- Clamps a window pane into a cabinet door from behind, and comes off when the glass has to be changed.
- All positions are from the window's centre, across and up.
- Six posts with M4 threads, 7.1 mm across, stand at (±143.55, 0) and (±80, ±168.55). Their ends are level with the door's back.
- The pane's edge sits in a sponge channel, 280 × 330 outside and 256 × 306 inside. It is 11 mm thick when free and has to be squeezed to 9, which is the depth from the door's back to the seat in front.
- The door's back has an opening of 300 × 350 round all this, which should be covered.
- The view through the door is 250 × 300 with 18 mm corner radii and must stay free.
- Load: the push of the sponge, and doors being slammed.
- Dry laboratory, mild detergent. Two per cabinet, 800 a year.

A flat frame is enough, because the posts and the door's back already lie in one plane. Screwed down, the frame stops on both, so the sponge is always squeezed from 11 to 9 mm however hard the screws are tightened.

The inside is 250 × 300 mm with 18 mm corners, matching the view, and covers the sponge completely. The outside is 320 × 370 mm, which laps the door's opening by 10 mm all round and hides it.

With no folded edge to stiffen it, the frame relies on thickness to press evenly between six screws. I use 2 mm; 1 mm sheet would have one eighth of the bending stiffness. The powder coat closes the 4.5 mm holes to about 4.3 mm, which gives the M4 screws 0.15 mm of play all round.

It is laser cut from DC01 and powder coated, which suits a dry room.

CAD program (CadQuery, mm):

```python
"""Retainer."""

import cadquery as cq

MID = 2
M4_HOLE = 4.5
SIDES = (-1, 1)
WINDOW_W = 250
WINDOW_H = 300
WINDOW_R = 18
PANE_LAP = 12
CHANNEL_WEB = 3
PANE_W = WINDOW_W + 2 * PANE_LAP
PANE_H = WINDOW_H + 2 * PANE_LAP
POST_D = 7.1
POST_PITCH = 160
RETAINER_RIM = 35
POST_X, POST_Z = ((size + POST_D) / 2 + CHANNEL_WEB for size in (PANE_W, PANE_H))
POSTS = [(s * POST_X, 0) for s in SIDES] + [(s * POST_PITCH / 2, t * POST_Z) for s in SIDES for t in SIDES]

t = MID
rim = RETAINER_RIM
hole = M4_HOLE

window = (
    cq.Workplane("XY")
    .rect(WINDOW_W, WINDOW_H)
    .extrude(t)
    .edges("|Z")
    .fillet(WINDOW_R)
)

result = (
    cq.Workplane("XY")
    .rect(WINDOW_W + 2 * rim, WINDOW_H + 2 * rim)
    .extrude(t)
    .edges("|Z")
    .fillet(10)
    .cut(window)
    .cut(cq.Workplane("XY").pushPoints(POSTS).circle(hole / 2).extrude(t))
)
```
